Every tool on this 150 kg robot bolts to one disc at the end of the wrist. It joins the last reducer to the tool.

- Reducer side: a flat face with a 50 mm spigot, 5 mm tall, eight M10 threads on a 76 mm circle, and one 8 mm dowel standing 10 mm out at 62 mm radius.
- Tool side: ISO 9409-1-160-11-M12. That is 200 mm outside, a 100 mm H7 pilot that takes a 6 mm tool spigot, and eleven M12 threads and one 12 mm dowel hole evenly on a 160 mm circle.
- The tool face may lie at most 40 mm in front of the reducer's, as length costs payload.
- Load: 150 kg, centred 200 mm ahead of the tool face and 200 mm off the axis; torque 1,000 N m peak.
- The rim needs a mark for the joint's zero.
- Tools are changed often. 1,000 a year.

Threads that are used again and again under a heavy tool call for strong steel, so the disc is turned from tempered 42CrMo4. Both pilots are cut in one chucking, which puts the tool on the reducer's axis.

It is 37 mm thick. A 16 mm web lies on the reducer, and the 100 mm pilot is 21 mm deep in front of it. The M10 heads take 10 mm of that depth and the tool's spigot 6 mm, so they don't meet. The M12 threads, 19.5 mm deep, end blind in the thick rim.

Eight M10 screws at 45 kN hold 8 × 45 × 0.15 × 0.038 = 2.05 kN m by friction, twice the peak torque. The load tilts the joint with 1,470 N × 0.31 m = 456 N m, which adds only 3 kN to the worst screw.

The dowel allows one position only. An 8 mm hole in the rim marks the zero. The surface is blackened, which hardly changes the fits.

CAD program (CadQuery, mm):

```python
"""Tool flange. The tool face lies on z = 0, and the reducer's face 37 mm behind it, toward -z."""

import math
import cadquery as cq

LEAD_IN = 1
GAUGE_D = 8
GAUGE_DEPTH = 6
FLANGE_D, FLANGE_T, FLANGE_WEB = 200, 37, 16
FLANGE_CIRCLE, FLANGE_PILOT, FLANGE_DOWEL = 160, 100, 12  # ISO 9409-1-160-11-M12
INDEX_ANGLE = 15
TOOL_DOWEL, CARRIER_DOWEL_R = (8, 20), 62
SPIGOT_D = 50
CARRIER_CIRCLE, CARRIER_COUNT, CARRIER_CLEARANCE = 76, 8, 11
THREAD_D, THREAD_PITCH, THREAD_DEPTH = 12, 1.75, 19.5
RUN_OUT = 3  # pitches of plain hole under a thread


def cone(drill, point=140):
    """The height of the drill's point."""
    return drill / 2 / math.tan(math.radians(point / 2))


def reamed(plane, d, depth, point=140):
    """A cutter for a reamed hole that goes in along the plane's y axis."""
    height = cone(round(d - 0.1, 1), point)
    tip = round(depth + 2 + height, 1)
    return (
        cq.Workplane(plane)
        .polyline([(0, -0.5), (d / 2, -0.5), (d / 2, tip - height), (0, tip)])
        .close()
        .revolve(360, (0, 0), (0, 1))
    )


def tapped(plane, d, pitch, depth):
    """A cutter for a tapped hole that goes in along the plane's y axis."""
    drill = round(d - pitch + 0.01, 1)
    height = cone(drill)
    tip = round(depth + RUN_OUT * pitch + height, 1)
    return (
        cq.Workplane(plane)
        .polyline([
            (0, -0.5), (d / 2, -0.5), (d / 2, depth),
            (drill / 2, depth), (drill / 2, tip - height), (0, tip),
        ])
        .close()
        .revolve(360, (0, 0), (0, 1))
    )


outside = [
    (FLANGE_D / 2 - 2, -FLANGE_T),
    (FLANGE_D / 2, 2 - FLANGE_T),
    (FLANGE_D / 2, -2),
    (FLANGE_D / 2 - 2, 0),
]
inside = [
    (SPIGOT_D / 2 + LEAD_IN, -FLANGE_T),
    (SPIGOT_D / 2, LEAD_IN - FLANGE_T),
    (SPIGOT_D / 2, FLANGE_WEB - FLANGE_T),
    (FLANGE_PILOT / 2, FLANGE_WEB - FLANGE_T),
    (FLANGE_PILOT / 2, -LEAD_IN),
    (FLANGE_PILOT / 2 + LEAD_IN, 0),
]
piece = (
    cq.Workplane("XZ")
    .polyline([*outside, *reversed(inside)])
    .close()
    .revolve(360, (0, 0), (0, 1))
)

# carrier screws
piece = piece.cut(
    cq.Workplane("XY", origin=(0, 0, -FLANGE_T - 0.5))
    .polarArray(CARRIER_CIRCLE / 2, 180 / CARRIER_COUNT, 360, CARRIER_COUNT)
    .circle(CARRIER_CLEARANCE / 2)
    .extrude(FLANGE_WEB + 1)
)

# flange screws, with the dowel in the first place of their circle
tool_face = cq.Plane(origin=(FLANGE_CIRCLE / 2, 0, 0), xDir=(1, 0, 0), normal=(0, 1, 0))
thread = tapped(tool_face, THREAD_D, THREAD_PITCH, THREAD_DEPTH)
for k in range(1, 12):
    piece = piece.cut(thread.rotate((0, 0, 0), (0, 0, 1), 90 + 30 * k))
dowel = reamed(tool_face, FLANGE_DOWEL, FLANGE_DOWEL)
piece = piece.cut(dowel.rotate((0, 0, 0), (0, 0, 1), 90))

# slip fit for half a dowel in the reducer's face
reducer_face = cq.Plane(origin=(0, CARRIER_DOWEL_R, -FLANGE_T), xDir=(1, 0, 0), normal=(0, -1, 0))
piece = piece.cut(reamed(reducer_face, TOOL_DOWEL[0] + 0.02, TOOL_DOWEL[1] / 2 + 1))

# The mark in the rim. It meets a tick on the reducer's housing at the joint's zero.
rim = cq.Plane(origin=(FLANGE_D / 2, 0, 10 - FLANGE_T), xDir=(0, 0, 1), normal=(0, -1, 0))
gauge_hole = reamed(rim, GAUGE_D, GAUGE_DEPTH, point=118)
piece = piece.cut(gauge_hole.rotate((0, 0, 0), (0, 0, 1), INDEX_ANGLE))

result = piece
```
